Two corners of a flat-packed welding table, left and right, each stand on one of these, so 6,000 a year are needed. Sideways from the outer corner of the worktop and shelf, and upwards from the castor's seat, M6 screws enter both faces of that corner at 23.1 and 39.1 mm, at heights of 297.5 and 787.5 mm; the working face is at 800 mm. On the table's end face, at 23.1 mm, one M6 screw holds a tool rack outside at 700.5 mm and another holds a clamp rail inside at 502 mm, whose ledge starts 50 mm from the corner. A plate 48 mm square, welded inside the lower end, carries the castor. The load is up to 1,085 N down, plus sway, and all nuts must be reached by hand tools.

An open angle wraps the corner, braces it both ways and leaves every nut in reach. I laser cut it from 1.9 mm S235, bend it once and powder coat it after the castor's plate is welded in. The flanges are 50 mm, which clears the rail's ledge by 1.9 mm.

Across the line with four screw holes, about 131 mm² of steel remains, so direct compression is only 1,085 / 131 = 8 MPa.

Both flanges carry the same holes, so one piece fits left and right. The worktop and shelf holes are 7 mm. The rack's hole is 9 mm, because only a nut's flange bears on it and it takes up play between two legs. The rail's hole is 9 mm high but 7 mm wide, so that its screw head still seats.

The leg is 798.5 mm long. It ends 1.5 mm below the working face, more than the 1 mm the screws can shift, so flat work never rests on it.

The part in build123d (millimetres):

```python
"""Rack leg."""

from build123d import *

HEAVY_SHEET = 1.9  # 14 gauge: top, legs and rack
BEND_R = 2  # inside, on every bend
EDGE_R = 2  # exposed corners
SCREW_HOLE = 7  # ISO 273 coarse for M6: the holes line up across two bends and two coats
WIDE_HOLE = 9  # under a nut's flange, takes up the play between two legs
HEIGHT = 870
SKIRT = 25
CASTOR_HEIGHT = 70
LEG, LEG_DROP = 50, 1.5  # the legs end below the working face by more than the screws' play
LEG_LENGTH = HEIGHT - LEG_DROP - CASTOR_HEIGHT
GAUGE, OUTER_GAUGE = 25, 41  # hole lines, from the heel
RIM_HOLE = SKIRT / 2  # down from the working face, up from the shelf's underside
SHELF_Z = 355
RACK_Z = 757
RACK_BOLT = 13.5
RAIL_Z = 555
RAIL_HOLE = 17
TRAY_Z = 568
BRACKET_BOLTS = (16, 92)  # below the tray's underside; not in this leg
SPARE_SLOT_Z, SPARE_SLOT = 590, 17


def bent_section(corners, sheet):
    """A folded strip, from the corners of its outside, anticlockwise."""
    with BuildSketch() as section:
        with BuildLine():
            FilletPolyline(*corners, radius=BEND_R + sheet)
            offset(amount=sheet, side=Side.LEFT)
        make_face()
    return section.sketch


def leg_pattern(tray_end):
    """The holes of one flange, from the heel and the lower end."""
    heights = [TRAY_Z - drop for drop in BRACKET_BOLTS] if tray_end else [RACK_Z + RACK_BOLT]
    with BuildSketch() as pattern, Locations((0, -CASTOR_HEIGHT)):
        with Locations([(u, z) for u in (GAUGE, OUTER_GAUGE) for z in (HEIGHT - RIM_HOLE, SHELF_Z + RIM_HOLE)]):
            Circle(SCREW_HOLE / 2)
        with Locations([(GAUGE, z) for z in heights]):
            Circle(WIDE_HOLE / 2)
        if tray_end:
            with Locations((GAUGE, SPARE_SLOT_Z)):
                SlotOverall(SPARE_SLOT, WIDE_HOLE, rotation=90)
        else:
            with Locations((GAUGE, RAIL_Z + RAIL_HOLE)):
                SlotOverall(WIDE_HOLE, SCREW_HOLE, rotation=90)  # narrow, to seat the rail screw's head; the spare one too
    return pattern.sketch


tray_end = False

section, pattern = bent_section([(0, LEG), (0, 0), (LEG, 0)], HEAVY_SHEET), leg_pattern(tray_end)
with BuildPart() as part:
    extrude(section, LEG_LENGTH, dir=(0, 0, 1))
    fillet(part.edges().group_by(Axis.Z)[-1].group_by(SortBy.LENGTH)[0], EDGE_R)
    for flange in (Plane.XZ, Plane.YZ):
        extrude(flange * pattern, HEAVY_SHEET, both=True, mode=Mode.SUBTRACT)

result = part.part
```
